The tail of a mechanical display animal is carried by two parallel 2 mm plates, with their inner faces 31.4 mm apart. They are already joined near their hinge; a third tie is needed at their lower rear corner, 18.5 mm behind the hinge and 28 mm below it, where each plate has a 3.2 mm hole for an M3 screw 8 mm long. A rod drives the left plate alone, 17 mm below the hinge, and a 5 N pull on the tail's tip raises its force to about 30 N. The tie must keep the plates parallel under that. It stays in view, indoors. Yearly need: 200.

Because only one plate is driven, the tie has to resist leaning as well as spreading, so it needs broad, square ends. A 7 mm round bar gives each plate a seat about 6.4 mm across after its 0.3 mm chamfer.

The length is the plates' spacing, 31.4 mm. I face both ends of sawn bright bar and leave the outside as it comes; in 303 stainless it needs no coating and taps cleanly.

An 8 mm screw through a 2 mm plate enters 6 mm. The thread is 7 mm deep and the drill goes to 9 mm, so the screw tightens on the plate before it runs out of thread. About 12 mm of solid bar remains between the two holes.

The model, in build123d:

```python
"""Tail bar. The origin is the bar's middle, not the tail's hinge, and z runs along the bar from plate to plate."""

from build123d import *

BAR_T = 2
M3 = 3
M3_CORE = 2.5
MOUTH = 0.3  # chamfer of a tapped hole
END_THREAD, END_DRILL = 7, 9  # depths of a blind M3 hole
EDGE = 0.3  # chamfer of the bar's rims
BUSH_FLANGE_T = 0.5
FRAME_INSIDE = 26
FRAME_Y = (FRAME_INSIDE + BAR_T) / 2
SIDE_PLAY = 0.2  # on each side, between the flange of the hinge's bush and the body's plate, so that plates 8% over their thickness still swing
OUTER_Y = FRAME_Y + BAR_T + BUSH_FLANGE_T + SIDE_PLAY
OUTER_INSIDE = 2 * OUTER_Y - BAR_T
SPACER_D = 7


def shape(points, mode=Mode.ADD):
    points = [Vector(p) for p in points]
    clockwise = sum(a.cross(b).Z for a, b in zip(points, points[1:] + points[:1])) < 0
    Polygon(*(points[::-1] if clockwise else points), align=None, mode=mode)


def tapped(place, depth=None, drill=None, size=M3, core=M3_CORE):
    """A tapped hole from a plane down its -z: through if drill is left out, else blind with the drill's point."""
    profile = [(0, 0), (size / 2 + MOUTH, 0), (size / 2, -MOUTH), (size / 2, -depth)]
    profile += [(core / 2, -depth), (core / 2, -drill), (0, -drill - 0.3 * core)] if drill else [(0, -depth)]
    with BuildSketch(Plane(place.origin, x_dir=place.x_dir, z_dir=-place.y_dir)) as half:
        shape(profile)
    revolve(half.sketch, Axis(place.origin, place.z_dir), mode=Mode.SUBTRACT)


def tapped_ends(length):
    for side in (1, -1):
        tapped(Plane((0, 0, side * length / 2), z_dir=(0, 0, side)), END_THREAD, END_DRILL)


diameter = SPACER_D
length = OUTER_INSIDE
threaded = True

with BuildPart() as piece:
    Cylinder(diameter / 2, length)
    chamfer(piece.edges().filter_by(GeomType.CIRCLE), EDGE)
    if threaded:
        tapped_ends(length)

result = piece.part
```
